The tray of a sorting robot is pushed up by a link. This lug joins the link to a rail of the tray's frame.

Datum: the link's upper pin axis, y across the rail, z up, tray level.
- Rail: steel tube, 30 mm wide, underside at z 29, centred on y 0. Its lower wall has two holes for M5 at y ±7.
- Link: rod end with an 8 mm bore and a 12 mm wide ball, centred 18 mm along the axis from the middle of those two holes. It tilts a little.
- Bracket tab: top at z -17.5, with a slot 6.5 mm wide from y -6 to y 4, under the holes' middle. The tab ends 8 mm from that middle, on the link's side.

Before the frame is fitted, the lug must stand on that tab by itself, with about 80 g of the link hanging on it. In use it must clear the tab. The link pushes with 800 N if the tray jams in mid-stroke. One per robot, 1,500 a year.

Standing alone during assembly picks the material. The link's 80 g hangs 10 mm beyond the tab's edge, a moment of 800 g mm. A 16 mm thick lug in aluminium weighs about 60 g, and at 8 mm behind the edge gives only 500; in steel it weighs about 180 g and gives 1,440. So it is milled from S235 and blackened.

The foot is 24 mm wide at z -16, which clears the tab by 1.5 mm in use. A 4 mm dowel pressed into it stands out by 4 mm and keeps the lug in the slot until the frame arrives.

The sides spread to a 38 mm head with a saddle 30.6 mm wide and 5 mm deep, bevelled so that the rail drops in. Its cheeks take the link's sideways push, and two M5 threads hold the rail down. On the link's side a 4 mm boss round the M8 thread sets the ball 18 mm from the middle and gives it room to tilt.

CAD program (CadQuery, mm):

```python
"""Lift lug. Here x is the brief's y and y is its z; z runs along the pin axis toward the link, from the lug's face on the far side."""

import cadquery as cq

FLANGE_TOP = 177
STOP_H = 20
DOWEL_L = 10
DOWEL_SEAT_D = 3.98
HEAD_W = 38
HEAD_SCREW = 7
SADDLE_W, SADDLE_H, SADDLE_LEAD = 30.6, 5, 2  # the rail drops into the lug's saddle
LIFT_Z = 168
PIN_BOSS_D = 12
PIN_BOSS_H = 4
LUG_T, LUG_HEAD_H, LUG_FOOT, LUG_FOOT_W, LUG_PEG = 16, 12, 16, 24, 4
CRADLE_LOW = FLANGE_TOP + STOP_H


def both(half):
    """A closed outline from its right half, given from the bottom up."""
    return [*half, *[(-x, y) for x, y in reversed(half)]]


def tapped(plane, points, d, core, thread, deep):
    """Blind tapped holes: the thread at its major diameter, the core hole beyond it."""
    threads = plane.pushPoints(points).circle(d / 2).extrude(thread)
    cores = plane.pushPoints(points).circle(core / 2).extrude(deep)
    return threads.union(cores)


def saddle(rise, t):
    """The seat of a rail, with its lead-in and two threads."""
    half, top = SADDLE_W / 2, rise + SADDLE_H
    seat = (
        cq.Workplane("XY")
        .polyline(both([(half, rise), (half, top - SADDLE_LEAD), (half + SADDLE_LEAD, top)]))
        .close()
        .extrude(t)
    )
    plane = cq.Workplane("XZ", origin=(0, rise, t / 2))
    return seat.union(tapped(plane, [(HEAD_SCREW, 0), (-HEAD_SCREW, 0)], 5, 4.2, 11, 14))


LUG_RISE, PEG_IN = CRADLE_LOW - LIFT_Z, DOWEL_L - LUG_PEG
LUG_OUTLINE = both([(LUG_FOOT_W / 2, -LUG_FOOT), (HEAD_W / 2, LUG_RISE - LUG_HEAD_H), (HEAD_W / 2, LUG_RISE + SADDLE_H)])


def make_lift_lug():
    """Of steel, so that it outweighs the link while it stands on the bracket's tab."""
    foot = cq.Workplane("ZX", origin=(0, -LUG_FOOT, LUG_T / 2))
    return (
        cq.Workplane("XY")
        .polyline(LUG_OUTLINE)
        .close()
        .extrude(LUG_T)
        .union(cq.Workplane("XY", origin=(0, 0, LUG_T)).circle(PIN_BOSS_D / 2).extrude(PIN_BOSS_H))
        .cut(cq.Workplane("XY").circle(8 / 2).extrude(LUG_T + PIN_BOSS_H))  # M8
        .cut(saddle(LUG_RISE, LUG_T))
        .cut(tapped(foot, [(0, 0)], DOWEL_SEAT_D, 3.8, PEG_IN + 0.5, PEG_IN + 1.5))
    )


result = make_lift_lug()
```
